First of three spur gears that carry the tool's rotation across a robot's wrist. Positions are along its shaft, from the wrist's centre.

- Shaft: 15.01 mm, with a 5 x 5 x 20 key from 83 to 103, standing 2 mm out of it.
- Endwise it sits between a shim on the bearing's inner ring, at 81.5, and a snap ring at 104.
- Mating gear: 20 teeth, module 2, 20°, axis 40 mm away, teeth from 92 to 104.
- The bearing's housing has a 35 mm mouth that ends at 86. Screw heads round it reach 90.
- 23.5 N m peak, about 1400 rpm, in grease, reversing often. No play is allowed between gear and shaft.
- One per robot, 300 a year.

At 40 mm centre distance the mate's 20 mm pitch radius leaves the same for this gear: 20 teeth, 44 mm over the tips. The peak load on a tooth is 23.5 / 0.02 = 1.2 kN, which a 12 mm face of case-hardened 16MnCr5 carries.

The toothed part starts at 92, 2 mm above the screw heads. To reach the shim at 81.5 the gear has a 28 mm hub, which dips into the 35 mm mouth with 3.5 mm all round. The hub is also smaller than the 35 mm root circle, so the hob runs out over it.

The key alone would rattle when the drive reverses. The bore is therefore ground to 14.99 mm, and the gear is warmed and shrunk on. The keyway goes right through and leaves 4.2 mm of hub over it. The teeth are hobbed 0.05 mm thin, because they distort in hardening and aren't ground.

CAD program (CadQuery, mm):

```python
"""First cross gear."""

import math
import cadquery as cq

LEAD_IN = 0.5
TIGHT = 0.01  # of a bearing's seat on a shaft: k5
MODULE, PRESSURE_ANGLE = 2, 20  # all gears
BACKLASH = 0.05  # off each tooth, for the quench: the teeth are hardened, but not ground
BEARINGS = {"6202": (15, 35, 11)}


def cos(angle):
    return math.cos(math.radians(angle))


def sin(angle):
    return math.sin(math.radians(angle))


def tan(angle):
    return math.tan(math.radians(angle))


SPUR_TEETH = (20, 20, 22)
SHIM = 0.5


def involute(angle):
    return math.degrees(tan(angle)) - angle


def tooth_half_angle(teeth, radius):
    """Half the angle that a tooth fills at that radius."""
    thickness = math.pi * MODULE / 2 - BACKLASH
    pitch_r = MODULE * teeth / 2
    base_r = pitch_r * cos(PRESSURE_ANGLE)
    return math.degrees(thickness / (2 * pitch_r)) + involute(PRESSURE_ANGLE) - involute(math.degrees(math.acos(min(base_r / radius, 1))))


def tip_d(teeth):
    return MODULE * (teeth + 2)


def tooth_gap(teeth, span):
    """The gap between two teeth, centred on +x."""
    pitch_r = MODULE * teeth / 2
    root = pitch_r - 1.25 * MODULE
    foot = pitch_r * cos(PRESSURE_ANGLE)
    tip = pitch_r + MODULE
    flank = []
    for r in (root, foot, (foot + tip) / 2, tip):
        angle = 180 / teeth - tooth_half_angle(teeth, r)
        flank.append((r * cos(angle), r * sin(angle)))
    other = [(x, -y) for x, y in flank]
    return (
        cq.Workplane("XY", origin=(0, 0, span[0]))
        .moveTo(*flank[0])
        .lineTo(*flank[1])
        .threePointArc(flank[2], flank[3])
        .lineTo(tip + 1, flank[3][1])
        .lineTo(tip + 1, other[3][1])
        .lineTo(*other[3])
        .threePointArc(other[2], other[1])
        .lineTo(*other[0])
        .close()
        .extrude(span[1] - span[0])
    )


MITRE_BACK = 37
KEY_SHAFT, KEY_WIDTH, KEY_HEIGHT, KEY_SUNK = 15, 5, 5, 3  # DIN 6885 A
CROSS_BEARING_Z = (MITRE_BACK, 70)
SPUR_SPAN = (92, 104)
CROSS_SHIM_Z = CROSS_BEARING_Z[1] + BEARINGS["6202"][2]

teeth = SPUR_TEETH[0]
start, end = CROSS_SHIM_Z + SHIM, SPUR_SPAN[1]
hub_r, tip_r, bore_r = 28 / 2, tip_d(teeth) / 2, (KEY_SHAFT - TIGHT) / 2

# The half section (radius, z), chamfered on the outside and at the mouths
section = [
    (bore_r + LEAD_IN, start),
    (hub_r - LEAD_IN, start),
    (hub_r, start + LEAD_IN),
    (hub_r, SPUR_SPAN[0]),
    (tip_r - LEAD_IN, SPUR_SPAN[0]),
    (tip_r, SPUR_SPAN[0] + LEAD_IN),
    (tip_r, end - LEAD_IN),
    (tip_r - LEAD_IN, end),
    (bore_r + LEAD_IN, end),
    (bore_r, end - LEAD_IN),
    (bore_r, start + LEAD_IN),
]
gear = cq.Workplane("XZ").polyline(section).close().revolve(360, (0, 0, 0), (0, 1, 0))

gap = tooth_gap(teeth, SPUR_SPAN)
for k in range(teeth):
    gear = gear.cut(gap.rotate((0, 0, 0), (0, 0, 1), (k + 0.5) * 360 / teeth))

# Where the hub's keyway ends
keyway_top = KEY_SHAFT / 2 - KEY_SUNK + KEY_HEIGHT + 0.3
keyway = cq.Workplane("XY", origin=(0, 0, CROSS_SHIM_Z)).box(
    keyway_top, KEY_WIDTH + 0.02, end - CROSS_SHIM_Z, centered=(False, True, False)
)

result = gear.cut(keyway)
```
